This catch snaps a relay's steel foot behind the lower lip of a 35 mm rail (lip 1 or 1.5 mm thick), and a screwdriver opens it. Measured from the rail recess's centre (y up) and the foot's rear face (z forward), the recess ends at y −17.75, where a fixed kerb 12 mm wide stands. The foot has a 4.6 mm collar, 1.1 mm high, at y −22.7 under a screw head, a window 8.3 mm wide below y −37.2, and a step that blocks travel at y −38.1. A spring 4.2 mm across and 8.8 mm long, centred at y −31, gives 13 N at rest and 24 N after 2.3 mm. The heat sink's underside is at y −38.5, forward of z 0.8; a panel may lie at z −4. Unplugging a connector pulls on the catch with about 12 N. We need 100,000 a year.

The catch must slide, hold a lip and offer a place to prise, all in one flat-made piece, so it is 1 mm S355 strip from a progressive die, zinc-plated and greased.

It is a channel 15 mm wide. Its 13 mm inside clears the kerb, and its sides carry the two noses, 3.9 mm deep so that they miss a panel. Each nose reaches about 2 mm past the recess line, so the 2.3 mm travel clears the lip. A flat holds a thick lip, a 55° slant draws a thin one to the floor, and a 42° lead-in drives the catch back as the unit snaps on.

A fork 4.8 mm wide runs on the collar, and its closed end is the rest stop. The lower edge at y −35.8 meets the foot's step after 2.3 mm. Two pegs hold the spring in its window. The 8 mm tail is bent forward through the foot's window after fitting, leaving 1.5 mm for a blade beside the sink.

CAD program (CadQuery, mm):

```python
"""Rail catch. A greased channel that slides under the head of the lower foot screw. Its tail is bent forward after fitting:
a screwdriver between it and the sink prises the catch open."""

from math import radians, tan
import cadquery as cq

PLAY = 0.1
SHEET = 0.8
TAB_GAP = 1
FOOT_SCREWS, FOOT_HOLE = [(0, -22.7), (0, 25.7)], 3.8  # beside the jaws, outside the rail
RECESS, LIP_SLOT, JAW_H = 35.5, (1.1, 1.6), 3.9
CATCH_W = 15
CATCH_T = 1
CATCH_R = 0.8
CATCH_Y = (-35.8, -19.9)
CATCH_REACH, CATCH_ANGLE, LEAD_ANGLE, NOSE_R = 2.3, 55, 42, 0.2
SPRING_Y = -31
SPRING_D = 4.2
SPRING_L = 8.8
PEG_W = 2.2
PEG_L = (2.8, 1.2)
TAIL_W = 8
TAIL_Y = -40.5
TAIL_H = 4
RAIL_Y = RECESS / 2
SLIDE_Z = -(CATCH_T + PLAY) / 2
SOLE_Z = SLIDE_Z + CATCH_T / 2
NECK_Z, JAW_Z = SOLE_Z - CATCH_T - CATCH_R, -LIP_SLOT[1] - SOLE_Z
NOSE_PROFILE = [(CATCH_REACH - RAIL_Y - (JAW_H + JAW_Z) * tan(radians(LEAD_ANGLE)), -JAW_H), (CATCH_REACH - RAIL_Y, JAW_Z),
                ((SOLE_Z - JAW_Z) / tan(radians(CATCH_ANGLE)) - RAIL_Y, JAW_Z), (-RAIL_Y, SOLE_Z),
                (CATCH_Y[1] + TAB_GAP, SOLE_Z), (CATCH_Y[1] + TAB_GAP, NECK_Z), (CATCH_Y[1], NECK_Z)]


def rounded_bar(width, top, radius):
    """A bar along the catch, from the jaw's depth up to top, with its upper long edges rounded."""
    return (
        cq.Workplane("XY", origin=(0, CATCH_Y[0], -JAW_H))
        .box(width, CATCH_Y[1] - CATCH_Y[0], top + JAW_H, centered=(True, False, False))
        .edges("|Y and >Z")
        .fillet(radius)
    )


channel = rounded_bar(CATCH_W, SOLE_Z, CATCH_R + CATCH_T).cut(
    rounded_bar(CATCH_W - 2 * CATCH_T, SOLE_Z - CATCH_T, CATCH_R)
)

nose = (
    cq.Workplane("YZ", origin=(CATCH_W / 2 - CATCH_T, 0, 0))
    .polyline(NOSE_PROFILE + [(CATCH_Y[1], -JAW_H)])
    .close()
    .extrude(CATCH_T)
    .edges("|X")
    .edges(">Y")
    .fillet(NOSE_R)
)

tail_in, tail_out = TAIL_Y + CATCH_T / 2, TAIL_Y - CATCH_T / 2
tail = (
    cq.Workplane("YZ")
    .polyline([(CATCH_Y[0], SOLE_Z), (tail_in, SOLE_Z), (tail_in, TAIL_H),
               (tail_out, TAIL_H), (tail_out, SOLE_Z - CATCH_T), (CATCH_Y[0], SOLE_Z - CATCH_T)])
    .close()
    .extrude(TAIL_W / 2, both=True)
    .edges("|X")
    .edges("<Y")
    .edges("<Z")
    .fillet(CATCH_R + CATCH_T)
    .edges("|X")
    .edges(cq.selectors.NearestToPointSelector((0, tail_in, SOLE_Z)))
    .fillet(CATCH_R)
)

# fork round the foot's collar; spring window with a peg at each end
fork_w = FOOT_HOLE + SHEET + 2 * PLAY
fork = (
    cq.Workplane("XY", origin=(0, -RAIL_Y, 0))
    .slot2D(2 * (-RAIL_Y - FOOT_SCREWS[0][1] - PLAY) + fork_w, fork_w, 90)
    .extrude(-JAW_H)
)
low, high = PEG_L[0] - SPRING_L / 2, SPRING_L / 2 - PEG_L[1]
window_sketch = (
    cq.Sketch()
    .rect(SPRING_D + 2 * PLAY, SPRING_L)
    .rect(PEG_W, SPRING_L, mode="s")
    .push([(0, (low + high) / 2)])
    .rect(PEG_W, high - low)
    .reset()
    .clean()
)
window = cq.Workplane("XY", origin=(0, SPRING_Y, 0)).placeSketch(window_sketch).extrude(-JAW_H)

result = (
    channel
    .union(nose)
    .union(nose.mirror("YZ"))
    .union(tail)
    .cut(fork)
    .cut(window)
)
```
